A small video camera must sit between the two front propeller ducts of a quadcopter, looking 10 degrees up, and stay put when a thumb presses it down with 20 N at x = 86 mm. From the craft's centre, with z = 0 at the ducts' lower edge, the ducts stand at (46, ±46), 39.5 mm in inner and 40.7 mm in outer radius, the outside tapering to 40.4 mm over the lowest 3 mm; their lips end at x = 92.3, which nothing may pass. The camera's axis starts at x = 76.5, z = 13.8 on the back of a 12 mm square, 1.2 mm thick board, followed by an 11 mm square holder to 6.4 mm, a 10.6 mm barrel to 11.2 mm and a 15 mm hood; a 1.8 mm wide cable tie holds it down, and 250 supports are needed a year.

The thumb load bends whatever spans the gap, so I print a PETG bar flat and solid, with its layers running along the span. It is 10.2 mm wide and 3.4 mm thick. Taking 10 N per side on a 23.4 mm lever gives 12 MPa.

The bar's ends follow the duct walls for gluing. Ledges 0.8 mm thick reach under the walls and stop the bar rising; against the thumb the glue alone holds, so that joint needs a test.

An 11.2 mm wide cradle runs forward to x = 91.5, inside the lip line. On it stands a saddle that fits between the camera's board and hood with 0.1 mm of play at each end. Its flat, under the square holder, sets tilt and roll. Its hollow, under the barrel, takes the pull of the tie, which passes round the cradle just ahead of the bar. The nose is cut back underneath at 45 degrees.

The part in OpenSCAD (millimetres):

```openscad
// Camera shelf. A bar between the front ducts with a cradle for the camera, about the craft's middle.

$fn = 360;
eps = 0.01;

SPACING = 92;
THROAT_R = 39.5;
DUCT_WALL = 1.2;
DUCT_R = THROAT_R + DUCT_WALL;
// the wall thins towards its trailing edge
FOOT_TAPER = 0.3;
FOOT_H = 3;
BAR_X0 = 73.4;
BAR_X1 = 83.6;
BAR_T = 2.6;
LEDGE_T = 0.8;  // the bar reaches under the ducts' walls
CRADLE_X0 = 75;
CRADLE_X1 = 91.5;
CRADLE_W = 11.2;
CRADLE_H = 4.6;
CRADLE_FLOOR = 3.6;
CRADLE_FLAT = 6;
CRADLE_BEVEL = 1.6;
CRADLE_LAND = 1;
CRADLE_NOSE = 3.6;
// it bears holder and barrel, and fits between board and hood
SADDLE_W = 9.2;
SADDLE_H = 2;
SADDLE_PLAY = 0.1;
// it looks up, as the craft flies nose down
CAMERA_X = 76.5;
CAMERA_Z = 13.8;
CAMERA_TILT = 10;
CAMERA_BOARD_T = 1.2;
HOLDER = 11;
HOLDER_L = 6.4;
BARREL_D = 10.6;
BARREL_L = 11.2;

half = CRADLE_W / 2;
wall = DUCT_R - FOOT_TAPER * (1 - BAR_T / FOOT_H) + 0.03;  // with a glue line

module cradle() {
    side = [
        [half - CRADLE_BEVEL, -LEDGE_T],
        [half, CRADLE_BEVEL],
        [half, CRADLE_H],
        [half - CRADLE_LAND, CRADLE_H],
        [CRADLE_FLAT / 2, CRADLE_FLOOR]
    ];
    difference() {
        translate([CRADLE_X0, 0, 0])
            rotate([90, 0, 90])
                linear_extrude(CRADLE_X1 - CRADLE_X0)
                    polygon(concat(side, [for (i = [len(side) - 1:-1:0]) [-side[i][0], side[i][1]]]));
        // its nose is cut back underneath
        rotate([90, 0, 0])
            linear_extrude(2 * CRADLE_W, center = true)
                polygon([
                    [CRADLE_X1 - CRADLE_NOSE - eps, -LEDGE_T - eps],
                    [CRADLE_X1 + eps, -LEDGE_T - eps],
                    [CRADLE_X1 + eps, CRADLE_NOSE - LEDGE_T + eps]
                ]);
    }
}

// The bar's outline, clear of two circles of radius r about the ducts' axes
module bar_outline(r) {
    difference() {
        translate([BAR_X0, -29])
            square([BAR_X1 - BAR_X0, 58]);
        for (y = [-1, 1])
            translate([SPACING / 2, y * SPACING / 2])
                circle(r);
    }
}

module bar() {
    translate([0, 0, -LEDGE_T]) {
        linear_extrude(LEDGE_T + BAR_T)
            bar_outline(wall);
        linear_extrude(LEDGE_T)
            bar_outline(THROAT_R);
    }
}

// The saddle: its flat sets the camera's tilt and roll, its hollow takes the tie's pull
module saddle() {
    difference() {
        translate([-SADDLE_W / 2, CRADLE_FLOOR - CAMERA_Z - 3, CAMERA_BOARD_T + SADDLE_PLAY])
            cube([
                SADDLE_W,
                CAMERA_Z - CRADLE_FLOOR + 3 - HOLDER / 2 + SADDLE_H,
                BARREL_L - CAMERA_BOARD_T - 2 * SADDLE_PLAY
            ]);
        translate([-HOLDER / 2, -HOLDER / 2, 0])
            cube([HOLDER, HOLDER, HOLDER_L + SADDLE_PLAY]);
        cylinder(d = BARREL_D, h = BARREL_L);
    }
}

union() {
    cradle();
    bar();
    translate([CAMERA_X, 0, CAMERA_Z])
        rotate([0, -CAMERA_TILT, 0])
            rotate([90, 0, 90])
                saddle();
}
```
